- The duct round a reversible propeller: it guides the flow and guards the blades.
- Datum: the front edge, on the axis; distances run rearward.
- Propeller: 90 mm across, its blades within 8 mm either side of 36 mm. It must come out rearward with the duct in place.
- Struts: three, 120° apart, at 8 mm. Their ends are 46.9 mm from the axis and have M4 threads.
- On each strut end stands a steel sleeve, 7.08 mm across and 4.9 mm high, with a foot 8.5 mm across and 0.8 mm thick. An M4 countersunk screw, head 8.4 mm, goes through it from outside.
- Room: 120 mm across.
- Loads: 48 N of thrust both ways, and a 200 N knock along the axis anywhere on the rim.
- The thruster must stay light. Seawater, and up to 60 °C on deck.
- 200 a year, with little money for tools.

This is the bulkiest piece of the thruster, at about 135 cm³. Acetal makes it 0.19 kg, where titanium would be 0.6 kg. A mould is too dear for 200 a year, so it is turned from tube.

The throat is 93 mm, 1.5 mm clear of the blades all round, and runs straight past them. The propeller can be drawn out through it. In front it opens to 100.4 mm over 6 mm, behind to 100.2 mm over 17 mm, with both edges rounded because either can be the inlet. The outside is 107 mm, which leaves up to 7 mm of wall.

Acetal creeps under a tight screw, so it isn't what the screws clamp hard. Each sleeve passes through a 7 mm hole. Its foot lies in a shallow milled flat, and the wall is trapped between this foot and the screw's head. Most of the foot is sunk out of the flow, but its front 2 mm stands up to 0.8 mm proud in the flared mouth, close to the strut, which is in the flow anyway. The head's cone ends 0.5 mm below the surface, and the 0.3 mm of head above the cone leaves its top 0.2 mm below. Whether the rim stands the knock is to be tested.

The part in FreeCAD (millimetres):

```python
"""Nozzle."""

import FreeCAD as App
import Part
from FreeCAD import Vector
import math

LEAD = 0.5  # lead-in chamfer
STRUT_AT, STRUT_ANGLE, STRUT_COUNT, STRUT_TIP_R = 133, 45, 3, 46.9
NOZZLE_AT, NOZZLE_L, NOZZLE_D, NOZZLE_REAR_D, THROAT_D = 125, 71, 107, 105.4, 93
INLET_D, INLET_L, OUTLET_D, OUTLET_L, NOSE_R, TAIL_R = 100.4, 6, 100.2, 17, 2, 1.3
CSK_D = 9.4
CSK_SCREW_L = 12
LIMITER_D = 7
LIMITER_FLANGE_D, LIMITER_FLANGE_T = 8.5, 0.8  # the nozzle's wall lies between this flange and the screw's head, and so shuts the strut in
SEAT_R, SEAT_CORNER_R = STRUT_TIP_R + LIMITER_FLANGE_T, 3.5  # shallow flats in which the flanges lie sunk, but for their front 2 mm in the flared mouth
SEAT_W, SEAT_L = LIMITER_FLANGE_D + 2 * SEAT_CORNER_R, STRUT_AT - NOZZLE_AT + LIMITER_FLANGE_D / 2 + LEAD


def around(count, first=0):
    return [first + 360 * k / count for k in range(count)]


def radial(radius, angle, z):
    """A place beside the axis whose own z points outward."""
    turn = App.Placement(Vector(0, 0, 0), App.Rotation(Vector(0, 0, 1), angle))
    return turn * App.Placement(Vector(radius, 0, z), App.Rotation(Vector(0, 1, 0), 90))


def half_section(*corners):
    """The face of a turned piece. A corner is (diameter, z), with a radius if it has one."""
    points = [Vector(d / 2, 0, z) for d, z, *_ in corners]
    bends = []
    for k, (d, z, *radius) in enumerate(corners):
        p = points[k]
        if radius:
            r = radius[0]
            u = (points[k - 1] - p).normalize()
            v = (points[(k + 1) % len(points)] - p).normalize()
            half = u.getAngle(v) / 2
            length = r / math.tan(half)
            middle = p + (u + v).normalize() * (r / math.sin(half) - r)
            bends.append((p + u * length, middle, p + v * length))
        else:
            bends.append((p,))
    edges = []
    for k, bend in enumerate(bends):
        edges.append(Part.LineSegment(bends[k - 1][-1], bend[0]).toShape())
        if len(bend) == 3:
            edges.append(Part.Arc(*bend).toShape())
    return Part.Face(Part.Wire(edges))


def turned(*corners):
    return half_section(*corners).revolve(Vector(0, 0, 0), Vector(0, 0, 1), 360)


def countersunk_hole(d, rim, depth):
    """A hole down from z = 0, with a 90 degree countersink that is rim across there."""
    return turned((0, -depth), (d, -depth), (d, (d - rim) / 2), (rim + 2, 1), (0, 1))


nozzle = turned((INLET_D, 0, NOSE_R), (NOZZLE_D, 0, NOSE_R), (NOZZLE_D, NOZZLE_L / 3, 800), (NOZZLE_REAR_D, NOZZLE_L, TAIL_R),
                (OUTLET_D, NOZZLE_L, TAIL_R), (THROAT_D, NOZZLE_L - OUTLET_L, 60), (THROAT_D, INLET_L, 8))

seat = Part.makeBox(SEAT_W, SEAT_W, SEAT_L, Vector(SEAT_R - SEAT_W, -SEAT_W / 2, 0))
seat = seat.makeFillet(SEAT_CORNER_R, [e for e in seat.Edges if e.BoundBox.ZLength > SEAT_L / 2])
for a in around(STRUT_COUNT, STRUT_ANGLE):
    nozzle = nozzle.cut(seat.rotated(Vector(0, 0, 0), Vector(0, 0, 1), a))

hole = countersunk_hole(LIMITER_D, CSK_D, CSK_SCREW_L)
for a in around(STRUT_COUNT, STRUT_ANGLE):
    nozzle = nozzle.cut(hole.transformed(radial(NOZZLE_D / 2, a, STRUT_AT - NOZZLE_AT).toMatrix()))

result = nozzle
Part.show(result)
```
